- A groomer turns this nut with bare fingers to set the blade tension of a pair of shears.
- Datum: top of the click plate's hub, 5.2 mm across, on which the nut bears.
- Screw, M3 × 0.35: its square, 3.97 mm over the corners, ends 0.34 mm above the datum and its tip 2.54 mm above. Both rise 0.36 mm more at full tension.
- The click plate has two opposite sprung bumps on a 3.75 mm radius, with tops rounded to 0.7 mm radius, standing 0.48 mm above the datum.
- The blade's pocket is 9.2 mm across and its mouth is 0.94 mm above the datum. Keep hair out.
- Spring travel from slack to flat: 0.5 mm, in at least ten settings.
- Clamping force: up to 39 N.
- Gold, with a paw mark; wet hands; 4,000 a year.

Ten settings in 0.5 mm of travel call for a fine step. The M3 × 0.35 thread and 24 hollows give 0.015 mm a click, over 30 settings. The hollows are 0.8 mm cones on the bumps' radius.

The dial is turned from 303 stainless, tapped and milled, then gold plated. A collar bears on the plate's hub and keeps the rest of the underside 0.36 mm above it, where the bumps reach the hollows.

The 4.2 mm mouth is 0.8 mm deep, so the screw's square, at most 0.70 mm up, never touches the thread. Full thread runs to 3.44 mm, past the tip's highest 2.90 mm.

An 8.6 mm hub fills the pocket to within 0.3 mm a side. That stops tufts but not single clippings, mostly under 0.1 mm thick, so hair is not fully kept out: the dial must come off now and then to brush the pocket clean. Above it a 10 mm rim with 56 flutes gives wet fingers a hold. Five ball-shaped recesses in the domed top make the paw.

CAD program (FreeCAD, mm):

```python
"""Tension dial."""

import FreeCAD as App
import Part
from FreeCAD import Vector
from math import cos, pi, radians, sin, sqrt, tan

SCREW_M = 3
PLATE_HUB = 5.2
PLATE_T = 0.3
ARM_RISE = 4
CLICKS, CLICK_R, CLICK_D, CLICK_FLANK, BUMP_R, BUMP_H = 24, 3.75, 0.8, 30, 0.7, 0.22  # detent
CLICK_DEPTH = CLICK_D / 2 * tan(radians(CLICK_FLANK))
CLICK_LIFT = CLICK_DEPTH + BUMP_R - BUMP_R / cos(radians(CLICK_FLANK))
BUMP_Z = CLICK_R * sin(radians(ARM_RISE)) + (PLATE_T + BUMP_H - BUMP_R) * cos(radians(ARM_RISE))  # centre of its round top
DIAL_D, RIM_TOP, DOME_D, DIAL_H = 10, 3.8, 9, 4.8
HUB_D, HUB_H, HOLE_DEPTH = 8.6, 2.3, 4
MOUTH_D, MOUTH_H, MOUTH_CONE = 4.2, 0.8, 20  # clears the square and leads the thread in
CLICK_Z = BUMP_Z + BUMP_R - CLICK_LIFT - PLATE_T  # underside of the hub
THREAD_START = MOUTH_H + (MOUTH_D - SCREW_M) / 2 * tan(radians(MOUTH_CONE))
FLUTES, FLUTE_D, FLUTE_DEPTH = 56, 1, 0.1
PAW = [(1.8, -1.6, 3.3, 8), (-2.6, 0.7, 3, 8), (-1.3, -2.6, 2.4, 4), (-0.2, 3.1, 2.1, 4), (3, 1.6, 1.5, 4)]  # x, y, width, ball
DOME_R = (DOME_D ** 2 / 4 + (DIAL_H - RIM_TOP) ** 2) / (2 * (DIAL_H - RIM_TOP))


def paw_centre(x, y, width, ball):
    """Centre of the ball that leaves a recess of that width at x, y on the dial's dome."""
    outward = Vector(x, y, sqrt(DOME_R ** 2 - x * x - y * y)) * (1 / DOME_R)
    return Vector(0, 0, DIAL_H - DOME_R) + outward * (sqrt(DOME_R ** 2 - width ** 2 / 4) + sqrt(ball ** 2 - width ** 2) / 2)


def polar(radius, angle, z=0):
    """Point at that radius and angle (in radians)."""
    return Vector(radius * cos(angle), radius * sin(angle), z)


dome_mid = Vector(DOME_D / 4, 0, DIAL_H - DOME_R + sqrt(DOME_R ** 2 - DOME_D ** 2 / 16))
points = [Vector(x, 0, z) for x, z in [
    (0, DIAL_H), (0, HOLE_DEPTH), (SCREW_M / 2, HOLE_DEPTH), (SCREW_M / 2, THREAD_START), (MOUTH_D / 2, MOUTH_H),
    (MOUTH_D / 2, 0), (PLATE_HUB / 2, 0), (PLATE_HUB / 2, CLICK_Z), (HUB_D / 2, CLICK_Z), (HUB_D / 2, HUB_H),
    (DIAL_D / 2, HUB_H), (DIAL_D / 2, RIM_TOP), (DOME_D / 2, RIM_TOP)]]
dome = Part.Arc(points[-1], dome_mid, points[0]).toShape()
profile = Part.Wire(Part.makePolygon(points).Edges + [dome])
dial = Part.Face(profile).revolve(Vector(0, 0, 0), Vector(0, 0, 1), 360)

# coin edge: neighbouring flutes meet in a sharp ridge
flute_r = (DIAL_D + FLUTE_D) / 2 - FLUTE_DEPTH
step = 2 * pi / FLUTES
ridge_r = flute_r * cos(step / 2) - sqrt(FLUTE_D ** 2 / 4 - (flute_r * sin(step / 2)) ** 2)
coin = Part.Wire([
    Part.Arc(polar(ridge_r, (i - 0.5) * step), polar(flute_r - FLUTE_D / 2, i * step), polar(ridge_r, (i + 0.5) * step)).toShape()
    for i in range(FLUTES)
])
dial = dial.common(Part.Face(coin).extrude(Vector(0, 0, DIAL_H + 1)))

for x, y, width, ball in PAW:
    dial = dial.cut(Part.makeSphere(ball / 2, paw_centre(x, y, width, ball), Vector(1, 0, 0)))

clicks = [
    Part.makeCone(CLICK_D / 2, 0, CLICK_DEPTH, polar(CLICK_R, i * 2 * pi / CLICKS, CLICK_Z))
    for i in range(CLICKS)
]
dial = dial.cut(clicks)

result = dial
Part.show(result)
```
